Please design the face of a balancing robot's torso. It protects the computer and is the first thing a visitor sees. Coordinates are from the hip axis: x forward, y from the mid-plane, z up.

The computer reaches x = 138, within y ±44 and z 9 to 127. Four M2.5 spacers end at x = 151, y ±50, z 124.5 and -14.5. On each flank an M3 spacer, pointing sideways, ends at (67, ±86, 127) and another at (89, ±80, 8).

Seen from the side, your outline has corners (x, z) at (114, 212), (44, 119), (61, 0) and (160, -37), the middle two rounded by 24 mm; the neighbouring covers leave an opening that is 0.3 mm larger all round. A light strip fills the rear edge of each flank, behind a line through (56, 112) and (69.5, 9), and is bonded to you from inside. Expect hand pressure only. Yearly need: 1,000.

A thin shell with eight fixings and a visible face suits injection moulding in PC-ABS, with a wall of 2.4 mm.

The face lies at x = 161.5, so its inside clears the computer by about 20 mm. It is crowned by 2 mm across its width, and a 16 mm round leads into the sloping brow. The flanks spread toward the rear, so the shell leaves its core without added draft there.

The four front screws sit in wells that open forward, in line with the mould's opening. Each boss stands on its spacer and keeps a 4 mm floor under the screw's head. The flank screws point sideways, across that direction, so a slide on each side cores their wells. A solid pad in front of each of these wells would be up to 6 mm thick, two and a half times the wall, and would leave a sink mark on the flank. The slides therefore lengthen the wells forward into slots 5.6 mm wide that leave 2.4 to 2.6 mm behind them. Like the wells, the slots stay in view; they run out at the flank's surface about 16 mm in front of the upper screw and 12.5 mm in front of the lower one.

The edge follows the opening in the other covers, with a seam of 0.3 mm. On each flank it is cut back to the light strip's line, and the smooth inner face in front of that line takes the strip's bonded flange.

The part in build123d (millimetres):

```python
"""Front cover."""

import math
from functools import cache
from build123d import *

PITCHES = {2.5: 0.45, 3: 0.5, 4: 0.7, 5: 0.8, 16: 1}
CLEARANCE = {2.5: 2.9, 3: 3.4, 4: 4.5, 5: 5.5}
HEAD_ROOM = {2.5: 5, 3: 6, 4: 7.5, 5: 9}
COVER_WALL = 2.4
NOSE = 161.5
TAIL = -96
ROOF = 215.5
BELLY = -72
BROW_Z, BROW_X, CHIN_Z, CHIN_X = 145, 115, -37.5, 127  # where the two slopes leave the front, and where they end
BROW_ROUND = 16
RIDGE_ROUND = 4
FLANK = [(159.5, 59), ("arc", 118, 76.5), (38, 100)]  # plan of the front cover's side
SEAM_TOP, SEAM_SHOULDER, SEAM_WAIST, SEAM_CHIN = (114, 78, 212), (44, 99, 119), (61, 95, 0), (160, 59, -37)
STRIP_FRONT = [(58.5, 141), (56, 112), (69.5, 9), (80, -9)]  # the light strip's edge on the front cover
FACE_SCREWS = [(y, z) for y in (-50, 50) for z in (124.5, -14.5)]
FLANK_SCREWS = [(67, 127, 18), (89, 8, 12)]  # x, z and the length of the spacer behind
FRAME_T = 8
FRAME_Y = 60
FRAME_X = (-85, 96)
FRONT_SPACER = 55
X, Y, Z = Vector(1, 0, 0), Vector(0, 1, 0), Vector(0, 0, 1)


def facing(at, way):
    """The place at a point whose z points that way."""
    return Plane(origin=at, z_dir=way).location


def across(axis, at):
    """The sketch plane across "x", "y" or "z" at that coordinate; its u and v are the two other axes in order."""
    return {"x": Plane.YZ.offset(at), "y": Plane.XZ.offset(-at), "z": Plane.XY.offset(at)}[axis]


def outline(points):
    """A face from its corners (u, v); (u, v, r) is rounded, and ("arc", u, v) bends that side through a point."""
    edges, corners = [], [k for k, p in enumerate(points) if p[0] != "arc"]
    for k, after in zip(corners, corners[1:] + corners[:1]):
        via = points[(k + 1) % len(points)]
        ends = points[k][:2], points[after][:2]
        edges.append(Edge.make_three_point_arc(ends[0], via[1:], ends[1]) if via[0] == "arc" else Edge.make_line(*ends))
    face = Face(Wire(edges))
    for u, v, r in (p for p in points if p[0] != "arc" and len(p) == 3):
        face = face.fillet_2d(r, [face.vertices().sort_by_distance((u, v, 0))[0]])
    return face


def inset(face, by):
    """The same outline, that much further in."""
    return Face(face.outer_wire().offset_2d(-by, kind=Kind.INTERSECTION)) if by else face


def prism(face, axis, start, end):
    """A face drawn out along an axis."""
    return Solid.extrude(across(axis, start) * face, {"x": X, "y": Y, "z": Z}[axis] * (end - start))


def tapered(first, last, axis, start, end):
    """A drafted prism: straight from one outline to another with as many sides."""
    return Solid.make_loft([(across(axis, at) * face).outer_wire() for face, at in ((first, start), (last, end))], ruled=True)


def box(x, y, z):
    """A block between two values on each axis."""
    return Solid.make_box(*(abs(b - a) for a, b in (x, y, z)), Plane((min(x), min(y), min(z))))


def turned(profile, at=(0, 0, 0), way=Z):
    """A profile of (radius, height) turned about an axis."""
    return Solid.revolve(Plane.XZ * outline(profile), 360, Axis.Z).moved(facing(at, way))


def rod(diameter, at, way, length, taper=0.0):
    """A round post from a point; with taper, its radius shrinks by so much a millimetre."""
    plane = Plane(origin=at, z_dir=way)
    return Solid.make_cone(diameter / 2, diameter / 2 - taper * length, length, plane) if taper else Solid.make_cylinder(diameter / 2, length, plane)


def joined(first, *others):
    """Bodies fused into one."""
    return Compound(first.fuse(*others).solids())


def less(body, *cutters):
    return Compound(body.cut(*cutters).solids())


def common(body, *others):
    """What bodies share."""
    for other in others:
        body = Compound([s for part in body.solids() for s in (part.intersect(other) or Compound([])).solids()])
    return body


def rectangle(u, v, r=0.0):
    return outline([(a, b, r) if r else (a, b) for a, b in ((u[0], v[0]), (u[1], v[0]), (u[1], v[1]), (u[0], v[1]))])


def cutters(holes, above=0.6):
    """What the drills, taps and counterbores take away."""
    bodies = []
    for h in holes:
        r, core = h.d / 2, (h.d - PITCHES[h.d] * h.tap) / 2 if h.tap else h.d / 2
        mouth = [(r, -above)]
        if h.bore:
            mouth = [(h.bore[0] / 2, -above), (h.bore[0] / 2, h.bore[1]), (r, h.bore[1])]
        elif h.sink:
            mouth = [(h.sink / 2 + above, -above), (r, h.sink / 2 - r)]
        end = [(r, h.depth + 0.6), (0, h.depth + 0.6)]
        if not h.through:
            full = h.depth + (2 * PITCHES[h.d] if h.tap else 0)
            end = [(r, h.depth), *([(core, h.depth), (core, full)] if h.tap else []), (0, full + 2 * h.point * core)]
        bodies.append(turned([(0, -above), *mouth, *end], h.at, h.way))
    return bodies


def side_view(wall=0.0):
    """The torso seen from the side."""
    slope = (BROW_Z - ROOF) / (NOSE - BROW_X)
    return inset(outline([(TAIL, BELLY, 12), (CHIN_X, BELLY, 10), (NOSE + 8, CHIN_Z + 8), (NOSE + 8, BROW_Z + 8 * slope), (BROW_X, ROOF, 14), (TAIL, ROOF, 12)]), wall)


def front_plan(wall=0.0):
    """The front cover seen from above: a crowned face between two flanks."""
    other = [(*p[:-1], -p[-1]) for p in FLANK]
    return inset(outline([*other[::-1], ("arc", NOSE, 0), *FLANK, (0, FLANK[-1][1]), (0, other[-1][1])]), wall)


def seam_lines(y=None, grow=0.0):
    """Corners (x, z) of the opening that the front cover fills; at a given y, those of the bevel round it."""
    marks, bevels, lines = (SEAM_TOP, SEAM_SHOULDER, SEAM_WAIST, SEAM_CHIN), (1.1, 0.9, 0.5), []
    for a, b, bevel in zip(marks, marks[1:], bevels):
        out = Vector(b[2] - a[2], a[0] - b[0]).normalized()
        lines.append([Vector(p[0], p[2]) + out * (grow if y is None else bevel * (y - p[1]) + grow * math.hypot(1, bevel)) for p in (a, b)])
    lines = [[Vector(300, 240), Vector(0, 240)], *lines, [Vector(260, -200), Vector(260, 0)]]
    corners = []
    for (a, b), (c, d) in zip(lines, lines[1:] + lines[:1]):
        p = a + (b - a) * ((c - a).cross(d - c).Z / (b - a).cross(d - c).Z)
        corners.append((p.X, p.Y))
    return corners


def opening(grow=0.0, y=None):
    top, shoulder, waist, *rest = seam_lines(y, grow)
    r = 24 + grow + (0 if y is None else 0.45 * (y - SEAM_SHOULDER[1]))
    return outline([top, (*shoulder, r), (*waist, r), *rest])


@cache
def front_skin(wall=0.0):
    body = common(prism(front_plan(wall), "z", BELLY - 10, ROOF + 10), prism(side_view(wall), "y", -120, 120)).solid()
    body = body.fillet(BROW_ROUND - wall, body.edges().sort_by_distance((NOSE, 0, BROW_Z))[:1])
    ridges = [e for e in body.edges() if e.center().X > BROW_X + 5 and e.center().Z > 0 and abs(e.center().Y) > 50 and e.length > 40]
    return body if wall else body.fillet(RIDGE_ROUND, ridges)


def round_x(points, x):
    """Points of a bolt circle on a plane across x."""
    return [(x, y, z) for y, z in points]


def moulded(outside, core, holes=(), slides=()):
    """A moulding: what its cavity forms, less its core and slides, and the holes that are drilled afterwards."""
    with BuildPart() as piece:
        add(outside, clean=False)
        for tool in (core, *slides):
            add(tool, mode=Mode.SUBTRACT, clean=False)
        if holes:
            add(cutters(holes), mode=Mode.SUBTRACT, clean=False)
    return piece.part


def screw_well(at, way, floor=1.8, m=3):
    """What a cavity's pin leaves for a cap screw whose boss ends at that point: a clearance hole and a well for the head."""
    r, well = CLEARANCE[m] / 2, HEAD_ROOM[m] / 2
    return turned([(0, -0.5), (r, -0.5), (r, floor), (well, floor), (well + 0.5, floor + 45), (0, floor + 45)], at, way)


def boss(at, way, d=9.2):
    """The boss round such a well."""
    return rod(d, at, way, 45, -0.012)


FRAME_OUT = FRAME_Y + FRAME_T


def strip_zone(grow=0.0):
    """What the light strip takes from the front cover's outline."""
    return inset(outline([*STRIP_FRONT[:1], (*STRIP_FRONT[1], 30), (*STRIP_FRONT[2], 20), STRIP_FRONT[3], (30, STRIP_FRONT[3][1]), (30, STRIP_FRONT[0][1])]), -grow)


FACE_FEET = round_x(FACE_SCREWS, FRAME_X[1] + FRONT_SPACER)


def flank_feet(side):
    return [(x, side * (FRAME_OUT + spacer), z) for x, z, spacer in FLANK_SCREWS]


def flank_well(at, side):
    """A flank screw's well, with a slot that keeps the pad in front of it as thin as the wall and runs out at the flank's surface."""
    x, y, z = at
    # A little narrower than the well, and drafted for the slide
    slot = tapered(rectangle((x, x + 20), (z - 2.8, z + 2.8)), rectangle((x, x + 20), (z - 3, z + 3)), "y", y + side * COVER_WALL, y + side * 18)
    return joined(screw_well(at, side * Y), slot).solid()


@cache
def front_cover_moulding():
    """(outside, core, slides): the flank screws' wells are cored from both sides."""
    outside = less(front_skin(), *(screw_well(p, X, 4, 2.5) for p in FACE_FEET))
    pads = [tapered(rectangle(sorted((y, y + side * 25)), (z - 4.6, z + 4.6)), rectangle(sorted((y - side * 0.5, y + side * 25)), (z - 5.1, z + 5.1)), "x", x - 5, x + 40).moved(Pos(0, side * 0.055, 0))
            for side in (-1, 1) for x, y, z in flank_feet(side)]
    room = less(front_skin(COVER_WALL), *(boss(p, X, 7.6) for p in FACE_FEET), *pads)
    behind = less(box((-10, 200), (-125, 125), (-100, 235)), less(prism(opening(), "y", -130, 130), prism(strip_zone(0.1), "y", -130, 130)))
    return outside, joined(room, behind), [flank_well(p, side) for side in (-1, 1) for p in flank_feet(side)]


outside, core, slides = front_cover_moulding()

result = moulded(outside, core, slides=[Compound(slides)])
```
